Please design the middle housing of a self-cooled servo motor. It holds the stator, joins the two end pieces and passes about 215 W to the air and the front flange.

Datum is its front face, distances rearward. The steel stator core is 112.2 mm across and 86 long, and starts at 44. Its end windings are 105.6 across, and its leads point rearward. The core must stay tight with the housing at 100 °C and peak torque at 31.5 N m.

The front flange has a 105.9 spigot, 6.5 long, and M5 screws on a 116 circle. The rear shield seats at 158, with a 114.9 spigot, 6.5 long, and M5 screws on a 126 circle. All screws lie on the diagonals. Each spigot carries an O-ring of 2 mm cord, which seals against the housing's bore. Each end piece also has a hole for a 4 mm dowel on the 126 circle at 55°.

M10 mounting screws, 40 long over their 16 mm heads, go in from behind the flange on a 165 circle. Yearly need: 1,000.

One section serves the whole length, so an extrusion in 6063-T6 fits. It is 122 mm square with corners on 153 mm: the flats leave 5 mm over the core, and the corners hold the M5 threads.

The core bore is 112 mm, which gives 0.2 mm of interference. Aluminium outgrows steel by about 11.5e-6 per K, so the grip lasts to about 175 °C and no key is needed. Cold, the thin flats bear an estimated 150 MPa, which is close to what this alloy should carry.

The core drops into the hot body from the rear, through a 115 mm bore, onto a ledge 3 mm wide where the bore narrows to 106 mm. All bores are cut in one chucking, so both end pieces line up with the stator.

M10 heads reach in to a radius of 74.5 mm, inside the corners at 76.5 mm. The front 48 mm is therefore turned to a 137 mm neck, which runs out in a 30° ramp.

CAD program (CadQuery, mm):

```python
"""Body. z runs rearward from its front face; STACK_AT and STACK_END_AT count from the flange's mounting face, FLANGE_T further forward."""

import math
import cadquery as cq

EDGE = 0.3  # break on outside edges
CORNERS = (45, 135, 225, 315)
PITCH = {2.5: 0.45, 3: 0.5, 4: 0.7, 5: 0.8, 8: 1.25}
REAM_STOCK = (0.2, 0.6)  # a reamed hole is drilled so much smaller, and so much deeper
FLANGE_T = 11
TIE_CIRCLE = 126
TIE_TAP = (5, 15, 18)
FRONT_CIRCLE = 116  # the front flange's screws; the rear shield's lie on TIE_CIRCLE
DOWEL = 4
DOWEL_ANGLE = 55
DOWEL_DEEP = 6.5
BODY_W, BODY_D, BODY_L = 122, 153, 158
NECK_D, NECK_L, RAMP, NECK_R = 137, 48, 30, 10
FRONT_BORE, REAR_BORE = 106, 115
SHEET, SHEETS, STACK_AT = 0.5, 172, 55
STATOR_D = 112
RAMP_TOP = (BODY_D + 2, NECK_L + (BODY_D + 2 - NECK_D) / 2 / math.tan(math.radians(RAMP)))  # just clear of the corners
STACK_L = SHEET * SHEETS
STACK_END_AT = STACK_AT + STACK_L


def polar(radius, angle):
    return radius * math.cos(math.radians(angle)), radius * math.sin(math.radians(angle))


def on_circle(diameter, angles):
    return [polar(diameter / 2, a) for a in angles]


def turned(points):
    """A turned piece, from (diameter, z)."""
    return (
        cq.Workplane("XZ")
        .polyline([(d / 2, z) for d, z in points])
        .close()
        .revolve(360, (0, 0, 0), (0, 1, 0))
    )


def tapped(work, points, size):
    """Drill and tap holes at points of the workplane."""
    d, thread, drilled = size
    return work.pushPoints(points).hole(d, thread).pushPoints(points).hole(d - PITCH[d], drilled)


def reamed(work, points, d, depth):
    """Drill and ream holes at points of the workplane."""
    return (
        work.pushPoints(points).hole(d, depth)
        .pushPoints(points).hole(d - REAM_STOCK[0], depth + REAM_STOCK[1])
    )


def facing_front(z):
    """A work plane at z that looks toward the shaft end, with x as it is and y turned over."""
    return cq.Plane(origin=(0, 0, z), xDir=(1, 0, 0), normal=(0, 0, -1))


BODY_BORE = [  # from the rear face to the front face
    (REAR_BORE + 1.2, BODY_L), (REAR_BORE, BODY_L - 1), (REAR_BORE, STACK_END_AT - FLANGE_T + 3),
    (STATOR_D, STACK_END_AT - FLANGE_T + 1), (STATOR_D, STACK_AT - FLANGE_T), (FRONT_BORE, STACK_AT - FLANGE_T),
    (FRONT_BORE, 1), (FRONT_BORE + 1.2, 0)]

# a square whose corners lie on a circle
body = (
    cq.Workplane("XY")
    .rect(BODY_W, BODY_W)
    .extrude(BODY_L)
    .intersect(cq.Workplane("XY").circle(BODY_D / 2).extrude(BODY_L))
    .edges(">Z")
    .chamfer(EDGE)
)

# room for the M10 mounting screws
tangent = NECK_R * math.tan(math.radians(RAMP / 2))  # from the neck's corner to the ends of its fillet
ramp_x, ramp_z = polar(tangent, 90 - RAMP)
neck = (
    cq.Workplane("XZ")
    .moveTo(NECK_D / 2, 0)
    .lineTo(RAMP_TOP[0] / 2, 0)
    .lineTo(RAMP_TOP[0] / 2, RAMP_TOP[1])
    .lineTo(NECK_D / 2 + ramp_x, NECK_L + ramp_z)
    .tangentArcPoint((NECK_D / 2, NECK_L - tangent), relative=False)
    .close()
    .revolve(360, (0, 0, 0), (0, 1, 0))
)
body = body.cut(neck).cut(turned([*BODY_BORE, (0, 0), (0, BODY_L)]))

for face, circle, dowel_angle in (
    (cq.Plane(origin=(0, 0, BODY_L)), TIE_CIRCLE, DOWEL_ANGLE),
    (facing_front(0), FRONT_CIRCLE, -DOWEL_ANGLE),
):
    body = body.copyWorkplane(cq.Workplane(face))
    body = tapped(body, on_circle(circle, CORNERS), TIE_TAP)
    body = reamed(body, [polar(TIE_CIRCLE / 2, dowel_angle)], DOWEL, DOWEL_DEEP)

result = body
```
